The top of a laboratory electrode's head needs a cover over its cable joint. With the head's underside as datum, the ABS body below is 16 mm across and tapers to 15.6 mm at a shoulder at 24.5 mm. On it stands a spigot, 13 mm across and 3 mm high, narrowing to 12.8. A 3.4 mm brass tube rises on the axis to 42 mm, followed by a ferrule 4.2 mm across up to 45 mm, with a short wire link beside them. The 2.8 mm cable leaves upwards; the ferrule takes its pull. A thumb slide on the body's front comes up to the shoulder's level and must stop there. Users press the electrode into its clip by this cover, with up to 22 N. It may be no wider than the body and must not come off; 3,000 a year.

The cover is a plain cup in ABS, so it can be cemented to the ABS spigot, and one core forms its whole inside.

The bore is 13.2 mm at the rim, which leaves 0.1 mm all round for cement. The rim is 15.6 mm across, like the body's top edge, so the outside runs on without a marked step. It rests on the shoulder and overhangs the slide's path, where it forms the upper stop. The rim's wall is 1.2 mm: 22 N over its 54 mm² is 0.4 MPa.

From there the cup narrows to 8 mm at the top, 50 mm above the datum. Beside the ferrule's upper end there is still 1.5 mm of room for the wire link. The top is 2.5 mm thick, and its 3.1 mm hole lets the cable slide through, because the cover is threaded on the cable before the joint is soldered.

The model, in FreeCAD:

```python
"""Head cap."""

import math

import FreeCAD as App
import Part
from FreeCAD import Vector

WALL = 2.5
PLAY = 0.2
HEAD_D = 16
HEAD_H = 50
BODY_H = 24.5
CAP_TOP_D = 8
SPIGOT_D = 13
GLUE = 0.2
CAP_R, CAP_BORE = HEAD_D / 2 - PLAY, (SPIGOT_D + GLUE) / 2
CAP_HOLE = 3.1
CAP_INSIDE = [(CAP_HOLE / 2, HEAD_H), (CAP_HOLE / 2, HEAD_H - WALL), (3, HEAD_H - WALL, 0.8), (CAP_BORE - 0.1, 34, 40), (CAP_BORE, BODY_H)]


def rounded(corners):
    """A face through corners (x, z) or (x, z, radius)."""
    points = [Vector(corner[0], 0, corner[1]) for corner in corners]
    edges = []
    start = end = points[0]
    for i, corner in enumerate(corners[1:], 1):
        point = points[i]
        if len(corner) == 3:
            radius = corner[2]
            back = (points[i - 1] - point).normalize()
            ahead = (points[(i + 1) % len(points)] - point).normalize()
            half = back.getAngle(ahead) / 2
            reach = radius / math.tan(half)
            middle = point + (back + ahead).normalize() * (radius / math.sin(half) - radius)
            arc_start, arc_end = point + back * reach, point + ahead * reach
            edges.append(Part.LineSegment(end, arc_start).toShape())
            edges.append(Part.Arc(arc_start, middle, arc_end).toShape())
            end = arc_end
        else:
            edges.append(Part.LineSegment(end, point).toShape())
            end = point
    edges.append(Part.LineSegment(end, start).toShape())
    return Part.Face(Part.Wire(edges))


corners = [(CAP_R, BODY_H), (CAP_R - PLAY, 35, 60), (CAP_TOP_D / 2, HEAD_H, 1.5), *CAP_INSIDE]

result = rounded(corners).revolve(Vector(0, 0, 0), Vector(0, 0, 1), 360)
Part.show(result)
```
